An outlet arm swings on an upright post, and this part holds it at the height the user sets. Datum: post axis and the arm's resting face; x right, y rearward.

The post is 12.95 mm, with a 2.6 mm keyway at its rear. A collar ends 129 below datum and a block begins 100 above; we want at least 120 mm of travel between them. A knob with an M5 x 12 stud, from the right, locks the height. A screw with a 2.5 mm tip follows the keyway.

The arm turns on a bush 47 high that itself runs on the post, and must lift 15 mm while the height stays locked. Behind the post the arm sweeps a radius of 17. An M4 pin, 12 from the axis at -84.5° from x, stands 20 above datum and ends the swing. A 1.2 mm spring leg needs an anchor at x -10, 61.2 up. An M3 thumb screw on the left holds a tubing clip.

A hand adds 20 N downward. Wet bench, 600 a year.

The bush takes the arm's tilting moment to the post, so this part only carries weight and keeps direction. A C shape does that: two eyes on the post, joined by a spine behind the arm.

The gap between the eyes is 62 mm, the bush's 47 plus 15 of lift. The eyes are 10 and 13 mm thick; the upper is thicker for the knob's and key screw's threads. At 85 mm between their outer faces, 144 mm of travel remain.

The spine begins 17.5 mm behind the axis, half a millimetre clear of the arm, and is 8.5 mm thick. A 1.4 mm hole through it anchors the spring leg, and its left edge is tapped for the thumb screw. The lower eye is tapped M4 for the stop pin. A 10 mm wide horn rises 18 mm above the upper eye.

I mill it from 6061 flat bar and anodise it against buffer. The 13 mm bore is reamed through both eyes at once, so they align.

The part in CadQuery (millimetres):

```python
"""Arm bracket. Its origin lies on the post's axis, 393 below the arm's resting face."""

import math
import cadquery as cq

THROUGH = 1.5  # how far a reamed hole runs out
DRILL_POINT = 0.3  # height of the point in diameters
M3, M3_PITCH = 3, 0.5
M4 = 4
M5 = 5


def polar(r, angle, z=0.0):
    return (r * math.cos(math.radians(angle)), r * math.sin(math.radians(angle)), z)


POST_D = 13
EYE_D, LOWER_EYE, UPPER_EYE, SPINE, HORN_TOP = 32, (383, 393), (455, 468), (17.5, 26), 486
HORN = (5, sum(SPINE) / 2, 10, SPINE[1] - SPINE[0], 2)  # x, y, width, height, corner radius
KNOB_Z = sum(UPPER_EYE) / 2
SWING = (-34, 45)
STOP_PIN_R = 12
STOP_PIN_ANGLE = sum(SWING) / 2 - 90
KEY_SCREW = 20
GUIDE_SCREW = (-EYE_D / 2, sum(SPINE) / 2, 443)
GUIDE_THREAD = 7
COIL_WIRE = 1.2
COIL_R = 10
COIL_TURNS = 5
COIL_PITCH = 4.3
COIL_BOTTOM = 432.7
COIL_TOP = COIL_BOTTOM + COIL_TURNS * COIL_PITCH


def eye(low, high):
    return (
        cq.Workplane("XY", origin=(0, 0, low))
        .moveTo(-EYE_D / 2, SPINE[1])
        .lineTo(-EYE_D / 2, 0)
        .threePointArc((0, -EYE_D / 2), (EYE_D / 2, 0))
        .lineTo(EYE_D / 2, SPINE[1])
        .close()
        .extrude(high - low)
    )


spine = cq.Workplane("XY", origin=(0, sum(SPINE) / 2, LOWER_EYE[1])).box(
    EYE_D, SPINE[1] - SPINE[0], UPPER_EYE[0] - LOWER_EYE[1], centered=(True, True, False)
)

horn_x, horn_y, horn_width, horn_depth, horn_radius = HORN
horn = (
    cq.Workplane("XY", origin=(horn_x, horn_y, UPPER_EYE[1]))
    .box(horn_width, horn_depth, HORN_TOP - UPPER_EYE[1], centered=(True, True, False))
    .edges("|Z")
    .fillet(horn_radius)
)

bracket = eye(*LOWER_EYE).union(spine).union(eye(*UPPER_EYE)).union(horn)

post_hole = (
    cq.Workplane("XY", origin=(0, 0, LOWER_EYE[0]))
    .circle(POST_D / 2)
    .extrude(UPPER_EYE[1] - LOWER_EYE[0] + THROUGH)
)
stop_pin_hole = (
    cq.Workplane("XY", origin=polar(STOP_PIN_R, STOP_PIN_ANGLE, LOWER_EYE[0]))
    .circle(M4 / 2)
    .extrude(LOWER_EYE[1] - LOWER_EYE[0] + THROUGH)
)
knob_hole = cq.Workplane("YZ", origin=(EYE_D / 2, 0, KNOB_Z)).circle(M5 / 2).extrude(-12)
key_screw_hole = (
    cq.Workplane("XZ", origin=(0, SPINE[1], KNOB_Z))
    .circle(M4 / 2)
    .extrude(KEY_SCREW + THROUGH)
)

guide_drill = M3 - M3_PITCH
guide_depth = GUIDE_THREAD + 3 * M3_PITCH
guide_screw_hole = (
    cq.Workplane("XY", origin=GUIDE_SCREW)
    .polyline([
        (0, 0),
        (0, M3 / 2),
        (GUIDE_THREAD, M3 / 2),
        (GUIDE_THREAD, guide_drill / 2),
        (guide_depth, guide_drill / 2),
        (guide_depth + DRILL_POINT * guide_drill, 0),
    ])
    .close()
    .revolve(360, (0, 0), (1, 0))
)

coil_hole = (
    cq.Workplane("XZ", origin=(-COIL_R, SPINE[1], COIL_TOP))
    .circle((COIL_WIRE + 0.2) / 2)
    .extrude(SPINE[1] - SPINE[0])
)

result = (
    bracket.cut(post_hole)
    .cut(stop_pin_hole)
    .cut(knob_hole)
    .cut(key_screw_hole)
    .cut(guide_screw_hole)
    .cut(coil_hole)
)
```
